- Ties two horizontal 16 mm h6 shafts together at one end; an equal piece ties the other. The front one also carries the tool holder.
- Datum: the lower shaft's axis. The upper shaft lies 110 mm above it.
- The holder is screwed to the lower shaft's end, and needs holes of 12 and 10 mm at +25 and +50 mm.
- An accessory needs an M5 thread in the side at +80 mm.
- Room: top at +139 mm at most, under a balancer. A rope passes 35 mm to one side.
- The shafts must be parallel and must not slip when 12.2 kg stops from 0.5 m/s. The stop is a rubber ring of 4 mm cord on the upper shaft, backed by a collar that touches the plate.
- Worst load from tool roll: 57 Nm, bending each shaft sideways in its seat.
- 600 a year.

Parallel shafts depend on equal spacing at both ends. I ream both 16.02 mm seats in one set-up, so every plate has the same 110 mm, and slit them last.

The piece is 25 mm square aluminium bar, 145 mm long. Its top is at +127.5 mm, 11.5 mm under the limit, and its half width of 12.5 mm passes the rope easily. In a seat 25 mm long, 57 Nm presses with about 6 x 57,000 / (16 x 25²) = 34 MPa, well within the aluminium's strength.

A 2 mm slit runs from each end into the seat, with one M5 screw across it, 12 mm beyond the shaft's axis. At 5 Nm the screw pulls with about 5 kN and holds the shaft with 2 x 0.15 x 5,000 = 1.5 kN along its length. The stop's energy is only 1.5 J. Over 2 mm of squeeze in the rubber ring, that is 0.75 kN on average. Rubber stiffens, so I allow for a peak of three times that, 2.3 kN. Nearly all of it must reach the lower shaft, which carries the tool, and one seat's 1.5 kN would not hold that. But the upper shaft takes about half to the other plate, as the two plates are equal and flex far more than the shafts stretch. Each lower seat then passes about 1.2 kN, under its 1.5 kN.

The holder's holes and the accessory's thread are in both plates, so one part serves both ends. It is anodised, with the fits masked.

CAD program (CadQuery, mm):

```python
"""End plate. The origin is midway between the shafts, 55 mm above the lower shaft's axis; z points up."""

import cadquery as cq

CLEARANCE = {4: 4.5, 5: 5.5, 6: 6.6, 8: 9}
EDGE = 0.5
SLIP = 0.02  # bores that take h6 shafting as it is sold
SLIT = 2
SHAFT_D = 16
SHAFT_PITCH = 110
PINCH_THREAD, PINCH_CBORE_D = 5, 9
END_W, END_L = 25, 145
END_SCREW_Z, END_CBORE_DEPTH = SHAFT_PITCH / 2 + 12, 5.5
TOOL_HOLES = [(-30, 12), (-5, 10)]  # height and diameter, for the tool holder
SIDE_Z, SIDE_THREAD = 25, 5  # for an accessory

profile = (
    cq.Workplane("YZ")
    .rect(END_W, END_L)
    .pushPoints([(0, -SHAFT_PITCH / 2), (0, SHAFT_PITCH / 2)])
    .circle((SHAFT_D + SLIP) / 2)
)
for z, d in TOOL_HOLES:
    profile = profile.moveTo(0, z).circle(d / 2)

plate = profile.extrude(END_W / 2, both=True).faces("<X or >X").edges().chamfer(EDGE)

end_screws = [(0, -END_SCREW_Z), (0, END_SCREW_Z)]
plate = (
    plate.copyWorkplane(cq.Workplane("XZ", origin=(0, -END_W / 2, 0)))
    .pushPoints(end_screws)
    .hole(PINCH_THREAD)
    .pushPoints(end_screws)
    .cboreHole(CLEARANCE[PINCH_THREAD], PINCH_CBORE_D, END_CBORE_DEPTH, END_W / 2)
    .pushPoints([(0, SIDE_Z)])
    .hole(SIDE_THREAD)
)

slits = (
    cq.Workplane("XY")
    .pushPoints([(0, 0, END_L / 2), (0, 0, -END_L / 2)])
    .box(END_W, SLIT, END_L - SHAFT_PITCH)
)

result = plate.cut(slits)
```
